This wheel takes drive from a toothed track and turns a brush roller of a pool robot. Distances are from the end of the roller's tube.
- Tube: PVC, 63 mm outside, 57 bore; end notch 8 wide and 9.5 deep; 6 mm cross holes 8.5 in, square to the notch.
- Track: 24 wide, lying 6 to 30 mm out; belt 4 thick, pitch 9.9; teeth 2.5 high, 5.4 at the root, 3.8 at the tip. The wheel turns at 3/4 of the speed of a 15-tooth pulley.
- Torque 3.6 N m, peak 8. The track pulls sideways with up to 500 N.
- A bush, 16 across, passes in from outside and hooks behind a step 25 mm out.
- A loose outer flange plugs in with a 49.9 mm spigot, 3 deep, notched for a 1.8 mm key. It has six 9.5 mm holes on a 35 mm circle.
- The tube must flood through the wheel.
- 80,000 a year, assembled without tools.

Three quarters of the speed of 15 teeth means 20 teeth, so the pitch radius is 31.5 mm. Acetal suits it: it runs wet, springs without cracking and moulds accurately.

Torque goes through a key in the tube's notch. At 8 N m it carries about 270 N on 5 x 1.75 mm, or 31 MPa; at the steady torque it is 14 MPa. Two studs, 0.95 mm high, snap into the cross holes and keep the wheel in. The 12 mm spigot is split into four segments so that they can spring.

An 82 mm flange guides the track on the inside and covers the tube's end. The outer side stays open, so the track can slide on before the loose flange. Six holes match that flange's and let the water in. The rim is hollow; the wall under the tooth grooves thins with the draft, from 2.1 mm at the flange to 1.4 mm at the open end. Small windows in the flange let the mould form the studs' catching faces without slides.

Six radial ribs carry the track's pull from the rim to the nave that holds the bush. Without them only the flange's 3 mm disc would join the two. The bush takes the 500 N some 27 mm from that disc and would bend it with about 14 N m: over 100 MPa even without the six holes, where acetal yields at about 65. The ribs take this load edgewise. Six of them count as three that lie in its plane, so none takes more than 4.7 N m: about 42 MPa, even if the disc didn't help. They stand midway between the holes, 24 mm high, 1.5 mm thick at the disc and 1 mm at the free edge, and end 1 mm short of the loose flange's spigot.

The part in CadQuery (millimetres):

```python
"""Track wheel."""

import math
import cadquery as cq

DRAFT = 1
TUBE_D = 63
TUBE_WALL = 3
SPIGOT_L, SPIGOT_SEAT, SPIGOT_PLAY, KEY_W, KEY_L = 12, 7, 0.5, 8, 9
STUD_HOLE, STUD_DEEP, STUD_W, STUD_H = 6, 8.5, 4.4, 0.95
FLOOD_HOLES, FLOOD_D, FLOOD_R, VENT_SLOTS, VENT_W = 6, 9.5, 17.5, 4, 10  # the tube fills through the holes, and its air leaves at the other end; the slots split the spigot
FLANGE_T = 3
WHEEL_FLANGE_R = 41
WHEEL_L, NAVE_D, RIM_DRAFT, RIM_KEY = 31, 22, 0.8, 1.8
WHEEL_RIB_T, WHEEL_RIB_H = 1.5, 24  # they end 1 short of the loose flange's spigot
FLANGE_WEB = 2
BUSH_D = 16
BUSH_L = 8
BELT_T = 4
TOOTH_H, TOOTH_ROOT, TOOTH_TIP = 2.5, 5.4, 3.8
WHEEL_TEETH = 20
PITCH = 9.9
WHEEL_R = WHEEL_TEETH * PITCH / math.tau


def peg(d, h, draft=DRAFT):
    """A round boss or core pin, d across at z = 0, that narrows toward z = h."""
    tip = d / 2 - abs(h) * math.tan(math.radians(draft))
    return turned([(0, 0), (d / 2, 0), (tip, h), (0, h)])


def bore(d, z0, z1):
    return turned([(0, z0), (d / 2, z0), (d / 2, z1), (0, z1)])


def turned(profile):
    return cq.Workplane("XZ").polyline(profile).close().revolve(360, (0, 0, 0), (0, 1, 0))


def flared(outline, h, draft):
    """A level outline drawn up by h; it widens by the draft and keeps its corners sharp."""
    wide = outline.offset2D(h * math.tan(math.radians(draft)), "intersection")[0]
    return cq.Workplane(obj=cq.Solid.makeLoft([outline, wide.translate(cq.Vector(0, 0, h))], True))


def pad(x0, x1, y0, y1, z0, z1, draft=0):
    """A rectangle at z0, drawn out to z1; it narrows by the draft on the way."""
    outline = cq.Workplane("XY", origin=((x0 + x1) / 2, (y0 + y1) / 2, z0)).rect(abs(x1 - x0), abs(y1 - y0))
    if draft < 0:
        return flared(outline.val(), z1 - z0, -draft)
    return outline.extrude(z1 - z0, taper=draft)


def around(part, count, start=0):
    """Copies of a part, turned about the z axis."""
    body = part.val()
    return cq.Workplane("XY").polarArray(0, start, 360, count).eachpoint(lambda loc: body.moved(loc))


def toothed_rim(pitch_r, teeth, z0, z1, floor):
    """A rim with grooves for the track's teeth, hollow above floor; one groove lies on -x."""
    r = pitch_r - BELT_T / 2
    outline = cq.Wire.makePolygon(
        [
            cq.Vector(r + 1, TOOTH_ROOT / 2 + 0.5, z0),
            cq.Vector(r - TOOTH_H - 0.2, TOOTH_TIP / 2 + 0.1, z0),
            cq.Vector(r - TOOTH_H - 0.2, -TOOTH_TIP / 2 - 0.1, z0),
            cq.Vector(r + 1, -TOOTH_ROOT / 2 - 0.5, z0),
        ],
        close=True,
    )
    groove = flared(outline, z1 - z0, 0.6)
    return (
        peg(2 * r, z1 - z0, 0.6)
        .translate((0, 0, z0))
        .cut(around(groove, teeth, 180))
        .cut(peg(2 * (r - TOOTH_H - 2.3), z1 - z0, -RIM_DRAFT).translate((0, 0, floor)))
    )


SPIGOT_R = TUBE_D / 2 - TUBE_WALL - SPIGOT_PLAY / 2


def vent_slots(z0, z1, reach):
    """Radial slots, widest at z0."""
    slot = pad(NAVE_D / 2 + 2, reach, -VENT_W / 2, VENT_W / 2, z0, z1, draft=DRAFT)
    return around(slot, VENT_SLOTS, 180 / VENT_SLOTS)


def flood_holes():
    return cq.Workplane("XY").polarArray(FLOOD_R, 0, 360, FLOOD_HOLES).circle(FLOOD_D / 2).extrude(FLANGE_T)


def tube_spigot():
    """Four springy segments that go into the roller tube below z = 0; the key lies in the tube's notch, and two studs snap into the tube's holes."""
    r, crest = SPIGOT_R, SPIGOT_R + STUD_H
    stud = (
        turned([(r - 1.5, 0), (crest, 0), (crest, 1 - STUD_DEEP), (r - 0.5, -STUD_DEEP - STUD_HOLE / 2), (r - 1.5, -STUD_DEEP - STUD_HOLE / 2)])
        .intersect(cq.Workplane("XZ", origin=(0, 0, -STUD_DEEP)).circle((STUD_HOLE - 0.3) / 2).extrude(-TUBE_D))
        .intersect(pad(-STUD_W / 2, STUD_W / 2, 0, TUBE_D, -SPIGOT_L, 0))
    )
    return (
        turned([(r - 2.6, 0), (r - 2.4, -SPIGOT_L), (r - 0.6, -SPIGOT_L), (r, -SPIGOT_SEAT), (r, 0)])
        .cut(vent_slots(-SPIGOT_L - 1, 0, r + 1))
        .cut(stud_windows())
        .union(pad(r - 1, r + 2, 0.1 - KEY_W / 2, KEY_W / 2 - 0.1, 0, KEY_W / 2 - KEY_L, draft=DRAFT))
        .union(around(stud, 2))
    )


def stud_windows():
    """Slots in the flange, through which the mould forms the studs' catching faces."""
    low = 0.5 - STUD_DEEP
    window = pad(-STUD_W / 2, STUD_W / 2, SPIGOT_R - 1, SPIGOT_R + 1.5, low, FLANGE_T + 0.5, draft=-0.7)
    window = window.cut(peg(2 * SPIGOT_R - 0.1, SPIGOT_L, 0.7).translate((0, 0, low)))
    return around(window, 2)


def bush_seat():
    """The bore for a bush whose flange lies on z = 0; its barb catches behind the step."""
    return bore(BUSH_D + 0.1, -BUSH_L, 1).union(peg(BUSH_D + 1.4, -WHEEL_L, -RIM_DRAFT).translate((0, 0, -BUSH_L)))


RIM_BORE = WHEEL_R - BELT_T / 2 - TOOTH_H - 2.3 + (WHEEL_L - FLANGE_T - 3) * math.tan(math.radians(RIM_DRAFT))  # radius, at the flange's spigot

rib = pad(NAVE_D / 2 - 1, RIM_BORE + 0.5, -WHEEL_RIB_T / 2, WHEEL_RIB_T / 2, FLANGE_T, FLANGE_T + WHEEL_RIB_H, draft=0.6)

wheel = (
    peg(2 * WHEEL_FLANGE_R, FLANGE_T)
    .cut(stud_windows())
    .union(toothed_rim(WHEEL_R, WHEEL_TEETH, FLANGE_T, WHEEL_L, FLANGE_T))
    .union(tube_spigot())
    .union(peg(NAVE_D + 0.6, WHEEL_L, RIM_DRAFT))
    .union(pad(-RIM_KEY / 2, RIM_KEY / 2, RIM_BORE - 2.2, RIM_BORE + 0.5, FLANGE_T, WHEEL_L - 0.3, draft=0.6))  # keeps the flange's holes in line
    .union(around(rib, FLOOD_HOLES, 180 / FLOOD_HOLES))  # ribs between the holes carry the track's pull from the rim to the nave
    .cut(flood_holes())
    .cut(bush_seat().translate((0, 0, WHEEL_L + FLANGE_WEB)))
)

result = wheel
```
